Design a pivot pin for the leg linkage of a gait trainer. It stands out from one side of a lever and carries one swinging link.

From the lever's face, which is the datum: the lever is 10 mm thick, of 7075 aluminium, with a 12 mm reamed hole. The link's flanged plain bush has a 12 mm bore and takes 9 mm of length outward from the datum; the first 1 mm is its flange, the other 8 mm lie in the link. Through the flange the bore widens to a 14 mm mouth at the lever. A washer of 18 mm outside diameter, held by an M6 screw, will keep the link on. Behind the lever there is a round recess of 16 mm diameter and 4.4 mm depth for anything that stands out.

The link pulls and pushes with up to 2.4 kN, reversing at each stride, 30 times a minute. The pin must not turn or creep in the lever. Allow for 600 a year.

A reversing load on an overhung pin calls for a tight seat and a hard running surface. I turn the pin from 42CrMo4, harden it and grind both diameters.

In the lever it measures 12.02 mm and is pressed in. A 15 mm head, 2 mm thick, stops it at the right depth and fits the recess. Where the link runs it is 11.97 mm, which leaves play in the 12 mm bush and lets the pin pass through the hole before it grips.

The running end stands out 9.2 mm, so the washer seats on the pin and leaves the 9 mm bush 0.2 mm of end play. The end is threaded M6.

The load acts 5 mm from the lever: 2,400 × 5 = 12 N m. With the threaded hole taken off, the section has about 158 mm³, so the stress is 76 MPa, low for this steel. The bush's mouth takes 1 mm off its 9 mm, and the chamfer on the pin's end up to 0.5 mm more, so at least 7.5 mm bear: the bush sees up to 2,400 / (12 × 7.5) = 27 MPa.

CAD program (CadQuery, mm):

```python
"""Coupler pin."""

import cadquery as cq

PITCH = {3: 0.5, 4: 0.7, 5: 0.8, 6: 1, 8: 1.25, 12: 1.75}
LEAD_IN = 0.5
LEVER_T = 10
COUPLER_T = 8
PIN_PLAY = 0.03
END_PLAY = 0.2
LINK_PIN_D = 12
PIN_GRIP = 0.02
PIN_HEAD = (15, 2)
PIN_THREAD = 10.5
LINK_BUSH = (LINK_PIN_D, 14, 9, 20, 1)


def profile(*points):
    """The half section of a turned piece, as (diameter, z)."""
    return cq.Workplane("XZ").polyline([(d / 2, z) for d, z in points]).close()


def tap(body, face, m, depth):
    """A blind thread, with its tap drill two and a half pitches deeper."""
    body = body.faces(face).workplane(origin=(0, 0, 0)).hole(m, depth)
    return body.faces(face).workplane(origin=(0, 0, 0)).hole(round(m - PITCH[m] + 0.01, 1), depth + 2.5 * PITCH[m])


LINK_W = COUPLER_T + LINK_BUSH[4]    # what a coupler takes of its pin
stock = 0
grip = LEVER_T
links = 1

(head, high), run = PIN_HEAD, links * LINK_W + END_PLAY
tight, free = (LINK_PIN_D + (stock or fit) for fit in (PIN_GRIP, -PIN_PLAY))
pin = profile((0, -grip - high), (head - 0.6, -grip - high), (head, 0.3 - grip - high), (head, -grip), (tight, -grip), (tight, -2 * LEAD_IN), (free, -LEAD_IN),
              (free, run - LEAD_IN), (free - 1, run), (0, run)).revolve(360, (0, 0), (0, 1))
pin = tap(pin, ">Z", 6, PIN_THREAD)

result = pin
```
